Under each side of a motion platform's 10 mm base plate, a beam must carry motor forces across a cut-out to two upright brackets, and hold those brackets in line with each other. From the beam's middle, M10 screws come down through the plate at ±91, ±135 and ±283 mm with 18 mm of thread to spare, 6 mm pins locate it at ±209 mm, and the 15 mm thick brackets stand edge-on against its outer face, 10 mm outside the screws' line, at ±46.5 mm, each with M6 threads 9 and 31 mm below the plate; a nut at ±332 mm must stay free. The motors above the two pins bend the beam by up to 210 N m at the brackets, it is used indoors, 600 are needed a year, and the tumbler takes parts up to 300 mm.

I size the beam as if it took the whole 210 N m alone. A 20 × 40 mm flat bar on edge, less the two M6 clearance holes at the bracket, has a section modulus of about 3,700 mm³. That gives 57 MPa, low for 6061-T6. The cut-out lies above the beam at the brackets, so the plate gives it little help there.

The bar is sawn to 596 mm. It ends 15 mm past the outer screws and well short of the free nut. Six M10 threads are 22 mm deep, enough for the screws' 18 mm. The pin holes are reamed to 5.98 mm right through, so the pins press in and stay.

The brackets are pulled against the bar's drawn face by two M6 screws each. That one flat face lines them both up, so it needs no machining. The bar is too long to tumble, so brushing breaks the edges of the sawn ends before it is anodised black.

The part in CadQuery (millimetres):

```python
"""Cheek tie."""

import math
import cadquery as cq

BOTH = (-1, 1)
MOTOR_U = 209
PLATE = 10
DECK_TOP = 270
POST_H = 50
BASE_TOP = DECK_TOP - PLATE - POST_H
POST_U = (91, 135, 283, 332)
CHEEK_T = 15
TIE_T, TIE_H, TIE_LENGTH, TIE_SCREW_Z = 20, 40, 596, (169, 191)  # it carries the motor forces past the plate's cut-out to the brackets, here called cheeks
TIE_POST_U = POST_U[:-1]
TIE_THREAD = 22
DOWEL_TIGHT = 5.98
BALL_HALF = 17
SPACER_H = 22
CHEEK_U = BALL_HALF + SPACER_H + CHEEK_T / 2
PITCH = {2: 0.4, 3: 0.5, 4: 0.7, 5: 0.8, 6: 1, 8: 1.25, 10: 1.5, 12: 1.75, 20: 2.5}
TAP_DRILL = {2: 1.6, 3: 2.5, 4: 3.3, 5: 4.2, 6: 5, 8: 6.8, 10: 8.5, 12: 10.2}
CLEAR = {2: 2.4, 3: 3.4, 4: 4.5, 5: 5.5, 6: 6.6, 8: 9, 10: 11, 12: 13.5, 20: 21}
EDGE_BREAK = 0.3


def spare_depth(d):
    """How far the tap drill goes on under a blind thread."""
    return math.ceil(2.5 * PITCH[d])


def tapped_hole(d, depth):
    """A blind thread down from z = 0, with its tap drill and drill point."""
    drill_d, drill_depth = TAP_DRILL[d], depth + spare_depth(d)
    return (
        cq.Workplane("XZ")
        .polyline([
            (0, 0),
            (d / 2, 0),
            (d / 2, -depth),
            (drill_d / 2, -depth),
            (drill_d / 2, -drill_depth),
            (0, -drill_depth - 0.3 * drill_d),
        ])
        .close()
        .revolve(360, (0, 0), (0, 1))
    )


CHEEK_TOP = BASE_TOP - PLATE


def make_cheek_tie():
    """z = 0 lies under the base plate. Six M10 screws clamp the plate to the tie; both cheeks butt on its outer face, at +x, which lines them up."""
    tie = (
        cq.Workplane("XY")
        .box(TIE_T, TIE_LENGTH, TIE_H)
        .translate((0, 0, -TIE_H / 2))
        .edges("|X or |Z")
        .chamfer(EDGE_BREAK)  # the sawn ends
    )

    thread = tapped_hole(10, TIE_THREAD)
    for s in BOTH:
        for u in TIE_POST_U:
            tie = tie.cut(thread.translate((0, s * u, 0)))

    dowels = (
        cq.Workplane("XY")
        .pushPoints([(0, s * MOTOR_U) for s in BOTH])
        .circle(DOWEL_TIGHT / 2)
        .extrude(-TIE_H)
    )
    screws = (
        cq.Workplane("YZ")
        .pushPoints([(s * CHEEK_U, z - CHEEK_TOP) for s in BOTH for z in TIE_SCREW_Z])
        .circle(CLEAR[6] / 2)
        .extrude(TIE_T / 2, both=True)
    )
    return tie.cut(dowels).cut(screws)


result = make_cheek_tie()
```
